Hold a flat satellite antenna on the deck of a small boat, between two solar panels 276 mm apart. The antenna weighs 1.1 kg and measures 298.5 mm across the boat by 259 mm along it; its rim is 16 mm thick, and a narrower belly hangs 22.5 mm below the rim. Four M5 screws enter the deck from above at the corners of a 230 x 190 mm rectangle centred under the antenna. Four clips, 26 mm wide, hook over the antenna's short sides, two a side and 112 mm apart, each on an M4 screw 21 mm above the deck. A boarding sea can push or lift with about 390 N, in sun and salt water. We make 100 a year.

Ledge, legs and clip blocks point in different directions, and 100 a year doesn't pay for a mould, so the cradle is sintered in nylon as one piece.

A ledge 9 mm wide carries the antenna's rim 28 mm above the deck. The belly then clears the deck by 5.5 mm, and water drains away underneath. A 3 mm wall with 0.5 mm of play locates the antenna. It stops 4 mm below the antenna's top, so the clips press on the antenna and not on the wall. Outside, the cradle is 266 mm long, which leaves 5 mm to each panel.

Four sloping legs, 22 mm wide, take about 98 N each. Their feet lie inside the open middle, where a driver reaches the screws before the antenna goes in. Blocks under the ledge give the clips' threaded inserts the depth that the thin wall lacks.

The part in build123d (millimetres):

```python
"""Antenna cradle. A rim on four legs, with two blocks under each short side for the screws of the clips, here called keepers."""

from build123d import *

INSERT_HOLE = 8
ANTENNA = (298.5, 259, 38.5)
ANTENNA_EDGE = 16
ANTENNA_TOP = 44
CRADLE_WALL, CRADLE_PLAY, CRADLE_LEDGE, CRADLE_LEGS, CRADLE_FOOT = 3, 0.5, 9, (230, 190), 5
KEEPER_W = 26
KEEPER_PITCH = 112
KEEPER_FOOT = 16
KEEPER_SCREW = 21
DOWN = (Align.CENTER, Align.CENTER, Align.MAX)
PORT = (1, 0, 0)


def at(x, y, z, way=(0, 0, 1)):
    return Plane((x, y, z), z_dir=way).location


def bore(d, depth):
    Cylinder(d / 2, depth, align=DOWN, mode=Mode.SUBTRACT)


CRADLE = [side + 2 * (CRADLE_PLAY + CRADLE_WALL) for side in ANTENNA[:2]]
CRADLE_SEAT = ANTENNA_TOP - ANTENNA_EDGE
KEEPERS = [Rot(0, 0, turn) * Pos(CRADLE[0] / 2, j * KEEPER_PITCH / 2) for turn in (0, 180) for j in (-1, 1)]

with BuildPart() as cradle:
    with BuildSketch(Plane.XY.offset(CRADLE_SEAT - 4)):
        RectangleRounded(*CRADLE, 9)
    extrude(amount=ANTENNA_EDGE)
    with Locations(*[place * Pos(0, 0, KEEPER_FOOT) for place in KEEPERS]):
        Box(CRADLE_LEDGE + CRADLE_PLAY + CRADLE_WALL, KEEPER_W, CRADLE_SEAT - KEEPER_FOOT, align=(Align.MAX, Align.CENTER, Align.MIN))
    with Locations(*[place * at(0, 0, KEEPER_SCREW, PORT) for place in KEEPERS]):
        bore(5, INSERT_HOLE)
    with BuildSketch(Plane.XY.offset(CRADLE_SEAT)):
        RectangleRounded(ANTENNA[0] + 2 * CRADLE_PLAY, ANTENNA[1] + 2 * CRADLE_PLAY, 6)
    extrude(amount=ANTENNA_EDGE, mode=Mode.SUBTRACT)
    with BuildSketch():
        RectangleRounded(ANTENNA[0] - 2 * CRADLE_LEDGE, ANTENNA[1] - 2 * CRADLE_LEDGE, 6)
    extrude(amount=CRADLE_SEAT, mode=Mode.SUBTRACT)
    for j in (-1, 1):
        inner, outer = j * (CRADLE_LEGS[1] / 2 - 10), j * ANTENNA[1] / 2
        leg = [(inner, 0), (outer - j * 14, 0), (outer, CRADLE_SEAT - 3), (outer - j * 8, CRADLE_SEAT - 3), (outer - j * 20, CRADLE_FOOT), (inner, CRADLE_FOOT)]
        with BuildSketch(Plane.YZ.offset(-CRADLE_LEGS[0] / 2), Plane.YZ.offset(CRADLE_LEGS[0] / 2)):
            Polygon(*leg, align=None)
        extrude(amount=11, both=True)
    with Locations((0, 0, CRADLE_FOOT)), GridLocations(*CRADLE_LEGS, 2, 2):
        bore(5.5, CRADLE_FOOT)

result = cradle.part
```
